Please design the loose sliding cover between a slide's fixed lids and its carriage. It keeps chips and oil off rails and screw throughout a 140 mm stroke. Quantity: 100 a year.

Lengths are from mid-stroke, heights from the top of the bed's walls, which are 272 mm apart over their outer faces. The fixed lids begin 175 mm out at each end, flush with the walls. The carriage's neck, 206 mm long and 210 mm wide, rises through the cover and moves 70 mm each way; it should drag the cover along. A second cover on the carriage reaches 194 mm each way from its middle and wipes this one's top at +2.5.

Plastic guides run along both walls. Each has a groove from +1 to +2.5 that ends 5.5 mm outside the wall, and one M2 screw at mid-length, 2.8 mm outside the wall. Wipers that project 8 mm are bonded to both ends. Two 4 mm stop studs, 122 mm to one side and 138 mm out each way, limit the travel to 35 mm.

The carriage moves 70 mm, but a cover that followed all the way would need a much longer bed. So this one follows for only half. Its window is 278 x 213 mm: the neck runs free for 36 mm, then pushes the window's end for the last 34 mm. At the sides it has 1.5 mm of play.

The sheet is 454 mm long, or 470 mm over the wipers. At full travel its trailing end still laps the fixed lid by at least 25 mm, and the carriage's own cover laps the window by 19 mm.

I laser-cut it from 1.5 mm DC01, which fills the guides' grooves. The width of 283 mm reaches the grooves' bottoms. One 2.2 mm hole at the middle of each long edge takes the guide's screw, so the plastic can grow toward both ends. Two 4 mm holes take the stop studs. The sheet is painted.

The model, in CadQuery:

```python
"""Y middle cover. Its z = 0 lies on the ball screw's axis, 56 mm under the top of the bed's walls."""

import cadquery as cq

travel = (-70, 70)
WALL_TOP = 56
TRAY_WALL = 12
COVER_T = 1.5
COVER_RISE = 2.5
WIPER_W = 8
GUIDE_GRIP, GUIDE_SCREW, GUIDE_SCREW_Y = 5.5, 2, 2.8  # the cover's edge in a guide's groove; one set screw through both lets the guide grow
COVER_STOP = (4, 6)  # a middle cover's stop studs
NECK_W = 210
half, neck, lid_from, mid = 136, 103, 175, 235


def cover_stops():
    """The studs under a middle cover: they meet the lids' edges at the ends of its way"""
    x = lid_from - travel[1] / 2 - COVER_STOP[0] / 2
    y = half - TRAY_WALL - COVER_STOP[0] / 2
    return [(-x, y), (x, y)]


top = WALL_TOP + COVER_RISE
cover = (
    cq.Workplane("XY", origin=(0, 0, top - COVER_T))
    .rect(2 * (mid - WIPER_W), 2 * (half + GUIDE_GRIP))
    .rect(2 * (neck + travel[1] / 2 + 1), NECK_W + 3)
    .extrude(COVER_T)
)
cover = (
    cover.copyWorkplane(cq.Workplane("XY", origin=(0, 0, top)))
    .pushPoints(cover_stops())
    .hole(COVER_STOP[0], COVER_T)
)
cover = (
    cover.copyWorkplane(cq.Workplane("XY", origin=(0, 0, top)))
    .pushPoints([(0, -half - GUIDE_SCREW_Y), (0, half + GUIDE_SCREW_Y)])
    .hole(GUIDE_SCREW + 0.2, COVER_T)
)

result = cover
```
